Inside the plastic neck of a delivery cart, a depth camera looks steeply down at the floor ahead. This piece holds it from behind. Datum: centre of the camera's front face; x across, z out of the lens, in mm.
- Camera 50 x 17 x 14, 26 g; back at z = -14, two M3 threads at x = ±17.
- Its USB-C socket is in the middle of the back; the plug measures 12.35 x 6.5 and must go in with the camera fitted.
- Two plastic posts with M3 inserts stand at x = ±37 and also end at z = -14.
- The neck is 115 wide inside.
- The camera goes in and out together with this piece. 200 a year.

Since the posts and the camera's back end in the same plane, the holder can be flat: no bend, and no angle to go wrong. I laser-cut it from 2 mm DC01 and zinc-plate it.

It is 84 mm long, which leaves 5 mm beyond the centres of the post screws, and 17 mm wide like the camera, so it adds nothing to the height needed in the neck. Four 3.4 mm holes lie in one row, the inner pair for the camera and the outer pair for the posts.

The plug passes through a 15 x 9 mm opening in the middle. A strip of 4 mm remains above and below it, plenty for 26 g. The camera is screwed on at the bench, and the two then go onto the posts as one unit.

CAD program (OpenSCAD, mm):

```openscad
// Camera strap.

$fn = 96;

BRACKET = 2;
CLEAR = 3.4;  // M3
CAMERA = [50, 17, 14];
CAMERA_PITCH = 34;
STRAP_PITCH = 74;

module rounded(width, length, radius) {
    offset(r = radius)
        square([width - 2 * radius, length - 2 * radius], center = true);
}

// Two holes about the centre.
module drill(d, pitch) {
    for (s = [1, -1])
        translate([s * pitch / 2, 0])
            circle(d = d);
}

translate([0, 0, -CAMERA[2] - BRACKET])
    linear_extrude(BRACKET)
        difference() {
            rounded(STRAP_PITCH + 10, CAMERA[1], 2);
            drill(CLEAR, CAMERA_PITCH);
            drill(CLEAR, STRAP_PITCH);
            rounded(15, 9, 2);  // passes a USB-C plug, 12.35 x 6.5
        }
```
